- Gives rolling cable loops a smooth track inside the cast drum of a robot's base.
- The drum's bore has a radius of 123. Its floor is at z 20 with a corner radius of 4, and its rim is at z 230. A turning skirt passes at z 232.
- Three screened cables of 10 mm roll along the wall as the robot turns ±165°.
- At the back, a window in the drum leads the cables out: 136 wide, z 41 to 148.
- At 90° to the back, on the left as one looks forward, a fitting 14 wide stands in from the wall, centred on z 31. It is there before the liner goes in from above.
- Some grease and dust. No screws may stand in the cables' way.
- 800 a year.

The cables need a smooth, low-friction wall, and nothing may hold it from inside. A sprung band does both. I cut it from 1.5 mm polypropylene, about 764 long, and bend it hot round a drum that leaves it a free radius of about 150. Bent to the bore's own 123, it would not press on the wall. The model shows it as fitted. An open seam of 2°, about 4 mm, lets it be squeezed for fitting and then spring out against the bore.

It stands from z 24, where the corner radius ends, to 229.5, so it stays below the rim and 2.5 clear of the skirt.

The ends meet at the back, over the window. There the band is cut away over the window's 136 mm width, from its foot up to z 148, so the seam exists only above the cables' way out.

A notch 14.6 wide, open at the foot and reaching z 39, drops over the fitting. It keys the liner, so the rolling cables cannot drag it round.

The model, in build123d:

```python
"""Drum liner."""

import math
from build123d import *

CUT = Mode.SUBTRACT


def polar(r, angle, centre=(0, 0)):
    return centre[0] + r * math.cos(math.radians(angle)), centre[1] + r * math.sin(math.radians(angle))


FOOT_TOP = 22
DRUM_R, DRUM_BORE_R, DRUM_TOP = 137, 123, 230
NECK_WINDOW = (68, 41, 148)  # half width, sill, lintel
OUTLET_Z = 31
FITTING = (14, 20, 14)
ROOM_FLOOR = FOOT_TOP - 2
LINER, LINER_FOOT, LINER_TOP, LINER_SEAM = 1.5, ROOM_FLOOR + 4, DRUM_TOP - 0.5, 2  # its open seam, in degrees, lies over the window
LANE_R = 113


def point(way, level, spot):
    """The point at `level` along the axis of `way`, with `spot` as its two other coordinates."""
    p = list(spot)
    p.insert("XYZ".index(way[-1]), level)
    return Vector(*p)


def across(axis, level):
    """The sketch plane square to an axis, with the two other coordinates as its own."""
    return {"X": Plane.YZ.offset(level), "Y": Plane.XZ.offset(-level), "Z": Plane.XY.offset(level)}[axis]


def outline(corners):
    """A sketch through corners (u, v) or (u, v, radius)."""
    with BuildSketch() as sketch:
        with BuildLine():
            Polyline(*[c[:2] for c in corners], close=True)
        make_face()
        for u, v, radius in (c for c in corners if len(c) == 3):
            fillet(sketch.vertices().sort_by_distance((u, v, 0))[0], radius)
    return sketch.sketch


def sector(inner, outer, first, last):
    with BuildSketch() as sketch:
        Circle(outer)
        Circle(inner, mode=CUT)
        add(outline([(0, 0), polar(2 * outer, first), polar(2 * outer, last)]), mode=Mode.INTERSECT)
    return sketch.sketch


def prism(sketch, axis, start, end, mode=Mode.ADD, taper=0, edge=0):
    """Extrudes a sketch along an axis, with draft, and with a radius round its far end."""
    way = point(axis, math.copysign(1, end - start), (0, 0))
    with BuildPart(mode=Mode.PRIVATE) as feature:
        extrude(across(axis, start) * sketch, abs(end - start), dir=way)
        if taper:
            draft([f for f in feature.faces() if abs(f.normal_at().dot(way)) < 0.5], Plane(point(axis, start, (0, 0)), z_dir=way), taper)
        if edge:
            fillet(feature.faces().sort_by(Axis((0, 0, 0), way))[-1].edges(), edge)
    add(feature.part, mode=mode)


def annulus(outside, bore):
    with BuildSketch() as sketch:
        Circle(outside / 2)
        Circle(bore / 2, mode=CUT)
    return sketch.sketch


def liner_notches():
    """From and to which angle, and how high: the window on both sides of the seam, and the grease fitting, which keys the liner."""
    window, fitting = [math.degrees(math.asin(half / (DRUM_BORE_R - LINER))) for half in (NECK_WINDOW[0], FITTING[0] / 2 + 0.3)]
    return [(-180, window - 180, NECK_WINDOW[2]), (90 - fitting, 90 + fitting, OUTLET_Z + FITTING[0] / 2 + 1), (180 - window, 180, NECK_WINDOW[2])]


with BuildPart() as liner:
    prism(annulus(2 * DRUM_BORE_R, 2 * (DRUM_BORE_R - LINER)), "Z", LINER_FOOT, LINER_TOP)
    for first, last, top in [*liner_notches(), (180 - LINER_SEAM / 2, 180 + LINER_SEAM / 2, LINER_TOP)]:
        prism(sector(LANE_R, DRUM_R, first, last), "Z", LINER_FOOT, top, CUT)

result = liner.part
```
